In a pool cleaner, a soft rubber valve hangs in a tube, and this part fixes and seals its inlet in the tube's mouth. The mouth is 49.6 mm across for 8.5 mm from the end face. The rubber lining it is 2 mm thick, and its flange, 54 mm across and 2 mm thick, lies on the end face. Beyond 8.5 mm the rubber narrows toward a 28 mm waist.

All of the cleaner's water, 3.8 m³/h, passes through. When the valve shuts at 0.45 bar, suction draws the rubber into the tube with 87 N, four or five times a second. A bore of 56.3 mm surrounds the tube's end. The part goes in by hand from the open end, in chlorinated water it must keep its grip, and 30,000 are made a year.

Rubber on its own would peel out of the mouth, so a stiff sleeve spreads it against the bore. The sleeve is 46.5 mm across, which leaves 1.54 mm for 2 mm of rubber. That squeeze of 23% both seals and grips.

PP is enough, because chlorinated water doesn't harm it and the sleeve works in compression. It comes from a plain two-plate mould that parts at the flange's face, with no slide.

The flange is 54.6 mm across and 2 mm thick. It covers the rubber's flange, so that can't lift off the tube's end, and it still clears the 56.3 mm bore. The sleeve reaches 8 mm into the mouth, where its last 1.5 mm taper to lead it into the rubber. Inside, it stays over 42 mm wide with a rounded entry, far wider than the 28 mm waist, so it hardly slows the water.

CAD program (CadQuery, mm):

```python
"""Diaphragm collar. Spreads the diaphragm's inlet in the mouth of the carrier tube, whose end face lies at z = 60; z runs into the tube."""

import cadquery as cq

WINDOW_S = (68.5, 72.5)
TUBE_TIP = 60
MOUTH_BORE_R = 24.8
RUBBER_T = 2
DIAPHRAGM_FLANGE_R = 27

face, spread = TUBE_TIP - RUBBER_T, MOUTH_BORE_R - 0.77 * RUBBER_T
collar = (
    cq.Workplane("XZ")
    .polyline([
        (spread - 1.9, face - 2), (DIAPHRAGM_FLANGE_R + 0.3, face - 2), (DIAPHRAGM_FLANGE_R + 0.3, face), (spread + 0.05, face),
        (spread - 0.05, WINDOW_S[0] - 2), (spread - 0.7, WINDOW_S[0] - 0.5), (spread - 2.1, WINDOW_S[0] - 0.5),
    ])
    .close()
    .revolve(360, (0, 0, 0), (0, 1, 0))
    .faces("<Z")
    .edges(cq.selectors.RadiusNthSelector(0))
    .fillet(1.5)
)

result = collar
```
